The bottom half of a folding quadcopter's body carries a 20 × 28.5 × 7.5 mm cell between 1 mm pads, a board at z 19.2 with screws at x ±13.4, and an upper half that meets it at z 20.8 on 1.6 mm pins at (16.6, -7) and (-16.6, 7), from the floor and the body's centre; a 5.4 mm lens at the nose (-y), a 7.5 mm charging socket at 108° and a switch 8.5 mm long at (15.6, 6.6) cross that seam. Four arms fold 108° anticlockwise on axes 26.5 mm out on the diagonals: each ring, z 15.0 to 23.9, is 10.6 mm outside and mostly 8.6 mm inside up to z 22.6 and 7.6 mm above, carries a beam 7 mm wide with a keel under it, 20° to either side, has notches reaching 4.25 mm at its top to hold it open and folded, and sends two 0.5 mm leads inward; a 1.4 × 10 mm screw from below ties the halves. A 1 m fall pushes up with 45 N, 17.5 mm outside each axis; 200,000 are needed a year.

The hinges decide this piece. Each gets a lug 12.6 mm across and 3 mm thick, with an 8.4 mm hollow journal for the arm's ring and a 3.5 mm post round the screw.

Inside the ring stands a tongue, 5.2 × 1.5 mm at its root and thinner toward its nose. The nose reaches 4.45 mm, so it sits in a notch with 0.2 mm of preload. A small step on the lug stops the arm when open. An open trough takes the leads under the ring.

ABS is tough enough for a springing tongue and moulds well at this volume. Everything draws along z; a window through each lug admits the steel that forms the nose's underside.

The fall puts 45 × 17.5 = 790 N mm on each hinge. Gussets 1.4 mm thick lead the lug's share into the belly's end walls. With lugs only 2 mm thick I estimate local peaks above ABS's 42 MPa yield. So each lug is 3 mm thick, 2 mm of it under the trough's floor at z 13.9: its bending stress is (3/2)² = 2.25 times lower than at 2 mm where it is a bare plate, but by less at its root, where the collar round the ring and the gussets already stiffen it. Peaks there may stay above yield, so a 1 m fall may still crack a hinge. Samples must be dropped from 1 m to prove it; if one cracks at a gusset, the gussets must grow thicker too. The extra millimetre adds about 0.5 g in all. The lugs also cool more slowly than the 0.9 mm walls, so the mould should be gated near them, or they may sink.

Ribs stand 0.5 mm from the cell's sides.

CAD program (CadQuery, mm):

```python
"""Lower shell."""

import math
import cadquery as cq

WALL = 0.9
PLATE = 1  # walls of the journals, troughs and pin sockets
DRAFT = 1
FINE_DRAFT = 0.7  # ribs, tongues and bores
PLAY = 0.1  # a side, on running and locating faces
LEAD_IN = 0.3
EDGE = 0.25  # broken edges of the lugs
CORNERS = (-45, 45, 135, 225)
HINGE_R = 26.5  # from the middle to a hinge
FOLD = 108
SPIN = (-1, 1, -1, 1)  # each corner's propeller; -1: clockwise
PIPS = {-1: 1, 1: 2}  # so many pips under a blade and under its corner's lug match a spare propeller to its motor
PIP_R, PIP_H, PIP_PITCH = 0.5, 0.25, 1.8
BODY_R = 21.5  # nose and tail
SIDE_X, NECK_Y = 18.9, 18  # flat side walls, and the faces that run to the hinges
BELLY_W, BELLY_Z, BELLY_EDGE = 24.6, 8.6, 1.2
FLOOR_Z = 17
SEAM_Z = 20.8
WEB_W, WEB_L = 3, 3.8  # ties each lug to the belly
GUSSET_Y, GUSSET_L, GUSSET_T, GUSSET_Z = 17.1, 5.2, 1.4, 9.6  # and a gusset under it leads a landing into the belly's end wall
PINS = [(16.6, -7), (-16.6, 7)]
PIN_R = 0.8
LUG_R, LUG_Z, LUG_T, LUG_STEP = 6.5, 11.9, 3, 0.2  # thick, for a fall on one arm
CAP_Z = 24
RING_R = 5.3
SOCKET_R = RING_R + 2 * PLAY
RING_BORE_R = 4.3
JOURNAL_H = 2.4
POST_R, POST_TOP = 1.75, 20.3  # on the axis: a screw through it ties the cap to the lug
TONGUE_AT, TONGUE_R, TONGUE_LEAN = 315, 3.85, 0.1  # detent tongue: angle from the arm, and outer face
TONGUE_W, TONGUE_ROOT_W, TONGUE_T, TONGUE_ROOT_T = 3.4, 5.2, 1.1, 1.5
TONGUE_FLAT, TONGUE_BEVEL = 3.5, 30  # its outer face at the root, and the bevels that keep its edges inside the ring
NOSE_R, NOSE_W, NOSE_H, NOSE_TIP, NOSE_FLANK = 4.45, 2.8, 1.4, 0.3, 45  # its gabled nose
NOSE_PRELOAD = 0.2  # it is drawn unbent, and the notches hold it back by so much
KEEL_ANGLE, STOP_H = 20, 1  # the open stop: a keel under the beam meets a step on the lug
WIRE_WAY, TROUGH_FROM, TROUGH_TO = 1.6, 2.7, 8  # the motor's leads pass under the ring in a trough, so far from the axis
LUG_TOP = LUG_Z + LUG_T
RING_TOP = CAP_Z - PLAY
TONGUE_TOP = RING_TOP - PLAY
NOSE_Z = TONGUE_TOP - NOSE_H
TROUGH_Z = LUG_TOP - PLATE
ARM_SEAM = 18.6
BEAM_HALF = 3.5
SCREW_L = 5
PILOT_D, CLEAR_D, BOSS_R, POCKET_R = 1.1, 1.6, 1.5, 1.5
BOARD_SCREWS = [(13.4, 0), (-13.4, 0)]
HINGE_SCREW_Z = LUG_TOP - WALL
LENS_R = 2.7
LENS_Y = -18.9
EAR_SPAN = 7.6
LED_D = 3
CELL_W = 20
POUCH_L = 25
GUARD_L = 3.5
CELL_L, CELL_PLAY = POUCH_L + GUARD_L, 0.5  # the play is at each end
RIB_Y, STOP_L = 11, 2.6  # ribs beside the cell, and at its ends
BOARD_Z, BOARD_T = 19.2, 0.8
BOARD_TOP = BOARD_Z + BOARD_T
SWITCH_AT = (15.6, 6.6)
SWITCH_TRAVEL = 2
SWITCH_ROOM = 0.5
SWITCH_L = 8.5
SWITCH_W = 3.7
LEVER_W = 2
LEVER_T = 1.5
CHARGE_ANGLE = 108
CHARGE_W = 7.5
CHARGE_H = 2.45


def slope(height, draft=DRAFT):
    return abs(height) * math.tan(math.radians(draft))


def polar(r, angle):
    return r * math.cos(math.radians(angle)), r * math.sin(math.radians(angle))


def turned(part, angle):
    return part.rotate((0, 0, 0), (0, 0, 1), angle)


def at(places, part):
    """Copies of a part, one at each place on the workplane."""
    return places.eachpoint(lambda place: part.val().moved(place))


def ruled(*sections):
    """A ruled solid through polygons, each given as its height and its corners."""
    wires = [cq.Wire.makePolygon([(x, y, z) for x, y in corners], close=True) for z, corners in sections]
    return cq.Workplane(obj=cq.Solid.makeLoft(wires, True))


def post(r, z0, z1, draft=DRAFT):
    """A round post or hole: radius r at z0, narrowing by the draft toward z1."""
    (low, r_low), (high, r_high) = sorted([(z0, r), (z1, r - slope(z1 - z0, draft))])
    if draft:
        return cq.Workplane(obj=cq.Solid.makeCone(r_low, r_high, high - low, cq.Vector(0, 0, low)))
    return cq.Workplane("XY", origin=(0, 0, low)).circle(r).extrude(high - low)


def block(length, width, z0, z1, draft=DRAFT):
    """A rib or pocket: length x width at z0, narrowing by the draft toward z1."""
    less = 2 * slope(z1 - z0, draft)
    return (
        cq.Workplane("XY", origin=(0, 0, z0))
        .rect(length, width)
        .workplane(offset=z1 - z0)
        .rect(length - less, width - less)
        .loft(ruled=True)
    )


def lead_in(r, z, way, size=LEAD_IN):
    """A countersink at the mouth of a bore of radius r; way is +1 where the bore runs up from z."""
    return post(r + size, z, z + way * (size + 0.05), 45)


def at_hinges():
    """The four hinge axes, each with x along its open arm."""
    return cq.Workplane("XY").polarArray(HINGE_R, CORNERS[0], 360, len(CORNERS))


def swing_room(z0, z1, z_stop, reach=8.5):
    """What the beam sweeps between its two stops, which it touches at z_stop; it widens from z0 to z1."""
    sections = []
    for z in (z0, z1):
        half = BEAM_HALF + slope(z - z0) - slope(z_stop - z0)
        opened = -math.degrees(math.asin(half / (SOCKET_R + 0.05)))
        dx, dy = polar(half, FOLD + 90)
        folded = [(x + dx, y + dy) for x, y in (polar(reach, FOLD), (0, 0))]
        sections.append((z, [polar(1, opened), polar(7, opened), polar(reach, 20), polar(reach, 75), *folded]))
    return ruled(*sections)


def journal(r, z0, z1, gap):
    """A hollow journal from its root at z0 to its chamfered end at z1, open between the two angles of gap."""
    way = math.copysign(1, z1 - z0)
    tube = (
        cq.Workplane("XZ")
        .polyline([(r - PLATE - 0.05, z0), (r + slope(z1 - z0, FINE_DRAFT), z0), (r, z1 - way * LEAD_IN), (r - LEAD_IN, z1), (r - PLATE, z1)])
        .close()
        .revolve(360, (0, 0, 0), (0, 1, 0))
    )
    sections = []
    for z, wider in ((z0, 0), (z1, slope(z1 - z0))):
        dx, dy = polar(-wider / math.sin(math.radians(gap[1] - gap[0]) / 2), sum(gap) / 2)
        sections.append((z, [(x + dx, y + dy) for x, y in ((0, 0), polar(3 * r, gap[0]), polar(3 * r, gap[1]))]))
    return tube.cut(ruled(*sections))


def mirrored(side):
    """A closed outline from its corners on one side of the x axis."""
    return [(x, -y) for x, y in side] + side[::-1]


def detent_nose(back=0.0):
    """The plan of the tongue's nose; set back, the plan of a notch."""
    tip, rise = NOSE_R - back, slope((NOSE_W - NOSE_TIP) / 2, NOSE_FLANK)
    return mirrored([(TONGUE_R - TONGUE_T, NOSE_W / 2), (tip - rise, NOSE_W / 2), (tip, NOSE_TIP / 2)])


def nose_window():
    """The way up through the lug for the steel that forms the underside of the nose."""
    sections = []
    for z in (LUG_Z, NOSE_Z):
        inner, wider = TONGUE_R - TONGUE_LEAN * (NOSE_Z - z) / (NOSE_Z - LUG_TOP), slope(NOSE_Z - z)
        half = NOSE_W / 2 + 0.3 + wider
        sections.append((z, mirrored([(inner, half), (NOSE_R + 0.25 + wider, half)])))
    return ruled(*sections)


def detent_tongue():
    """A tapered leaf that stands inside the arm's ring, with a nose that clicks into the ring's notches."""
    sections = []
    for z, face, thick, wide, flat in ((LUG_TOP, TONGUE_R - TONGUE_LEAN, TONGUE_ROOT_T, TONGUE_ROOT_W, TONGUE_FLAT),
                                       (NOSE_Z, TONGUE_R, TONGUE_T, TONGUE_W, NOSE_W)):
        side = [(face - thick, wide / 2), (face - slope((wide - flat) / 2, TONGUE_BEVEL), wide / 2), (face, flat / 2)]
        sections.append((z, mirrored(side)))
    nose = ruled(
        (NOSE_Z, detent_nose()),
        (TONGUE_TOP - LEAD_IN, detent_nose()),
        (TONGUE_TOP, detent_nose(NOSE_PRELOAD + PLAY)),
    )
    return ruled(*sections).union(nose)


def rim_sector(inner, start, end, z0, z1):
    """A piece of the ring between the radius inner and the lug's rim."""
    sector = (
        cq.Workplane("XZ")
        .polyline([(inner, z0), (LUG_R - LUG_STEP, z0), (LUG_R - LUG_STEP, z1), (inner, z1)])
        .close()
        .revolve(end - start, (0, 0, 0), (0, 1, 0))
    )
    return turned(sector, start)


def drum(z, less=0.0):
    """The body from the seam to the height z, round at nose and tail and flat at the sides; with less, the room inside it."""
    body = post(BODY_R - less, SEAM_Z, z).intersect(block(2 * (SIDE_X - less), 3 * BODY_R, SEAM_Z, z))
    if less:
        body = body.cut(at(at_hinges(), post(SOCKET_R + less + 0.05 + slope(z - SEAM_Z), z, SEAM_Z)))
        bay = (  # the flat wall runs on past the switch's end
            block(2 * (SIDE_X - less - SWITCH_AT[0]), SWITCH_L + 2 * SWITCH_ROOM, SEAM_Z, z)
            .edges(">>Z[1]")
            .fillet(WALL / 2)
            .translate((*SWITCH_AT, 0))
        )
        return body.union(bay)
    return body.union(block(2 * SIDE_X, 2 * NECK_Y, SEAM_Z, z))


def belly(less=0.0):
    """The box under the drum; with less, the room inside it."""
    box = block(BELLY_W - 2 * less, 2 * (NECK_Y - less), SEAM_Z, BELLY_Z + less)
    if less:  # full corners, where the lugs pull
        box = box.edges(">>Z[1]").fillet(2.5)
    return box.edges("<Z").fillet(BELLY_EDGE - 0.8 * less)


def wall_openings():
    """Holes on the seam for the lens, the switch lever and the charging plug."""
    lens = cq.Workplane("XZ", origin=(0, LENS_Y, SEAM_Z)).circle(LENS_R + PLAY).extrude(4)
    lever = block(3, LEVER_W + SWITCH_TRAVEL + 1, SEAM_Z, BOARD_TOP + (SWITCH_W + LEVER_T + 1) / 2)
    plug = block(3, CHARGE_W + 0.4, SEAM_Z, BOARD_TOP + CHARGE_H + 0.15).union(
        block(3, CHARGE_W + 0.4, SEAM_Z, BOARD_TOP - 0.15)
    )
    return lens.union(lever.translate((SIDE_X, SWITCH_AT[1], 0))).union(
        turned(plug.translate((BODY_R - 0.3, 0, 0)), CHARGE_ANGLE)
    )


def wire_trough():
    """From inside the ring, under it and up into the body. It is open at the top, and widens to take the leads."""
    trough = block(TROUGH_TO - TROUGH_FROM, WIRE_WAY, TROUGH_Z, SEAM_Z, draft=-2)
    return trough.translate((-(TROUGH_FROM + TROUGH_TO) / 2, 0, 0))


def gusset():
    """Across the belly from lug to lug, sloping in toward its bottom."""
    rib = (
        cq.Workplane("XY", origin=(0, 0, LUG_Z))
        .rect(BELLY_W + 2 * GUSSET_L, GUSSET_T)
        .workplane(offset=GUSSET_Z - LUG_Z)
        .rect(BELLY_W - 2 * EDGE, GUSSET_T - 2 * slope(LUG_Z - GUSSET_Z))
        .loft(ruled=True)
    )
    return rib.union(block(BELLY_W + 2 * GUSSET_L, GUSSET_T, LUG_Z, LUG_Z + PLATE, draft=0))


def grid(dx, dy):
    """Four places, dx and dy apart."""
    return cq.Workplane("XY").rarray(dx, dy, 2, 2)


def points(*places):
    return cq.Workplane("XY").pushPoints(list(places))


floor = BELLY_Z + WALL
shell = drum(FLOOR_Z).union(belly())
shell = shell.union(at(grid(BELLY_W + WEB_W - 2, 2 * NECK_Y - WEB_L), block(WEB_W, WEB_L, SEAM_Z, LUG_Z + EDGE + 0.1)))
shell = shell.union(at(points((0, -GUSSET_Y), (0, GUSSET_Y)), gusset()))
shell = shell.union(at(at_hinges(), post(LUG_R, SEAM_Z, LUG_TOP)))
shell = shell.union(at(at_hinges(), post(LUG_R - LUG_STEP, LUG_TOP, LUG_Z + EDGE)))
shell = shell.union(at(at_hinges(), post(LUG_R - LUG_STEP - slope(LUG_T - EDGE), LUG_Z + EDGE, LUG_Z, draft=45)))
# the trough's walls brace the lug against the belly
brace = block(6, WIRE_WAY + 2 * PLATE + 0.3, FLOOR_Z, LUG_Z).translate((-TROUGH_TO, 0, 0))
shell = shell.union(at(at_hinges(), brace))
shell = shell.cut(drum(FLOOR_Z + WALL, WALL))

# board posts
shell = shell.union(at(points(*BOARD_SCREWS), post(BOSS_R + 0.1, FLOOR_Z, BOARD_Z)))
shell = shell.union(at(points(*BOARD_SCREWS), post(BOSS_R + 0.1, FLOOR_Z, BOARD_TOP - SCREW_L - 0.6 - WALL)))
shell = shell.cut(at(points(*BOARD_SCREWS), post(PILOT_D / 2, BOARD_Z, BOARD_TOP - SCREW_L - 0.6, draft=0)))
shell = shell.cut(belly(WALL))

# Hinge lugs, each with its collar, stop, journal, wire trough, screw post and detent tongue
shell = shell.cut(at(at_hinges(), post(SOCKET_R + slope(SEAM_Z - LUG_TOP, FINE_DRAFT), SEAM_Z, LUG_TOP, FINE_DRAFT)))
shell = shell.cut(at(at_hinges(), swing_room(LUG_TOP, SEAM_Z, ARM_SEAM)))
shell = shell.union(at(at_hinges(), rim_sector(SOCKET_R - PLAY / 2, -2.2 * KEEL_ANGLE, -KEEL_ANGLE, LUG_TOP, LUG_TOP + STOP_H)))
shell = shell.union(at(at_hinges(), journal(RING_BORE_R - PLAY, LUG_TOP, LUG_TOP + JOURNAL_H, (TONGUE_AT - 66, TONGUE_AT + 66))))
shell = shell.cut(at(at_hinges(), wire_trough()))
shell = shell.union(at(at_hinges(), post(POST_R, LUG_TOP, POST_TOP, draft=FINE_DRAFT)))
shell = shell.cut(at(at_hinges(), post(POCKET_R, LUG_Z, HINGE_SCREW_Z)))
shell = shell.cut(at(at_hinges(), post(CLEAR_D / 2, HINGE_SCREW_Z, POST_TOP, draft=-0.5)))
shell = shell.cut(at(at_hinges(), turned(nose_window(), TONGUE_AT)))
shell = shell.union(at(at_hinges(), turned(detent_tongue(), TONGUE_AT)))
for corner, way in zip(CORNERS, SPIN):  # pips under the lugs
    row = cq.Workplane("XY").rarray(PIP_PITCH, 1, PIPS[way], 1)
    pips = at(row, post(PIP_R, LUG_Z, LUG_Z - PIP_H, draft=30))
    shell = shell.union(turned(pips.translate((HINGE_R, RING_BORE_R, 0)), corner))

# sockets for the frame's pins
shell = shell.union(at(points(*PINS), post(PIN_R + PLATE, FLOOR_Z + WALL, SEAM_Z)))
shell = shell.cut(at(points(*PINS), post(PIN_R + PLAY, SEAM_Z, FLOOR_Z + WALL)))
shell = shell.cut(at(points(*PINS), lead_in(PIN_R + PLAY, SEAM_Z, -1)))

# Ribs beside the cell and under the charging socket that carry the board, and stops at the cell's ends
shell = shell.union(at(grid(CELL_W + 2.4, 2 * RIB_Y), block(1.4, WALL + 0.15, floor - 0.2, BOARD_Z, draft=FINE_DRAFT)))
shell = shell.union(turned(block(2, PLATE, FLOOR_Z + WALL, BOARD_Z).translate((BODY_R - WALL - 0.7, 0, 0)), CHARGE_ANGLE))
shell = shell.union(at(grid(CELL_W / 2, CELL_L + 2 * CELL_PLAY + STOP_L), block(PLATE, STOP_L, floor - 0.2, floor + 2.8)))

# A saddle for the LED, and posts behind the lens's ears
shell = shell.union(block(EAR_SPAN, WALL, FLOOR_Z + WALL, SEAM_Z).translate((0, -NECK_Y + WALL / 2 + 0.05, 0)))
shell = shell.cut(cq.Workplane("XZ", origin=(0, -NECK_Y + 1.5, SEAM_Z)).circle(LED_D / 2 + PLAY).extrude(3))
ear_x = (EAR_SPAN - 1.4) / 2
shell = shell.union(at(points((-ear_x, LENS_Y + 0.9), (ear_x, LENS_Y + 0.9)), block(1.2, 1.5, FLOOR_Z + WALL, SEAM_Z)))
shell = shell.cut(wall_openings())

result = shell
```
